Air must not leak between a floating plate and the deck above it, in a robot that holds on to glass by 2,500 Pa of suction. The plate offers a groove 1.8 mm wide round its central opening. The groove's inner wall is 155.2 mm square with corners of radius 13.6 mm and 2.6 mm high; its outer wall is 1.4 mm high. Above the groove's floor, the flat deck stands at 5 mm in normal work, and anywhere from 3 to 6.5 mm as the plate moves. The suction is on the inside. Holes in the deck start 87.9 mm from the centre and must stay outside the sealed area. The plate floats on springs of 0.7 N, so the contact must be soft. One goes into each robot, 20,000 a year.

A soft contact over 3.5 mm of travel rules out a squeezed block, so the seal is a lip, press moulded in silicone.

The lip leans outward and up from the band. Suction is on the inside, so the outside air gets under the lip and presses it against the deck. It tapers from 1.6 mm at the root to 0.3 mm at the tip, measured level, to stay soft. Its free height is 6.9 mm, so at the widest gap of 6.5 mm it is still bent by 0.4 mm. The tip lies 85.7 mm from the centre, which leaves 2.2 mm to the first holes as the lip spreads.

The band is 2.2 mm wide for a groove of 1.8 mm. That squeeze holds the seal against the suction, which would otherwise draw it up and off.

CAD program (CadQuery, mm):

```python
"""Plate seal. A band that is pressed into the groove round the plate's collar. The air outside presses its lip up against the deck."""

import cadquery as cq

WALL = 2
DECK = 15
BELLY = 146
BELLY_R = 9
PAD_T = 6
PLATE_T = 2
PLATE_DROP = 1.5
COLLAR = 4.6
SEAL_BAND, SEAL_LIP, SEAL_ROOT, SEAL_TIP, SEAL_PRESS = 2.2, 8.3, 1.6, 0.3, 0.4  # the lip tapers, to stay soft
SEAL_H = DECK - WALL - PAD_T - PLATE_T + PLATE_DROP + SEAL_PRESS  # free, as drawn: the deck still bends the lip when the plate hangs on its screws


def square(half, r):
    return cq.Sketch().rect(2 * half, 2 * half).vertices().fillet(r).reset()


def belly(more=0):
    return square(BELLY / 2 + more, BELLY_R + more)


def round_collar(*rows):
    """Straight flanks through (distance from the seal's bore, z)."""
    sections = [belly(COLLAR - 0.2 + more).moved(cq.Location((0, 0, z))) for more, z in rows]
    return cq.Workplane("XY").placeSketch(*sections).loft(ruled=True)


result = (
    round_collar((SEAL_BAND, 0), (SEAL_BAND + 0.1, 1.6), (SEAL_LIP, SEAL_H - 0.3), (SEAL_LIP, SEAL_H))
    .cut(round_collar((0, 0), (0, 2.2)))
    .cut(round_collar((SEAL_BAND + 0.8 - SEAL_ROOT, 2.2), (SEAL_LIP - SEAL_TIP, SEAL_H)))
)
```
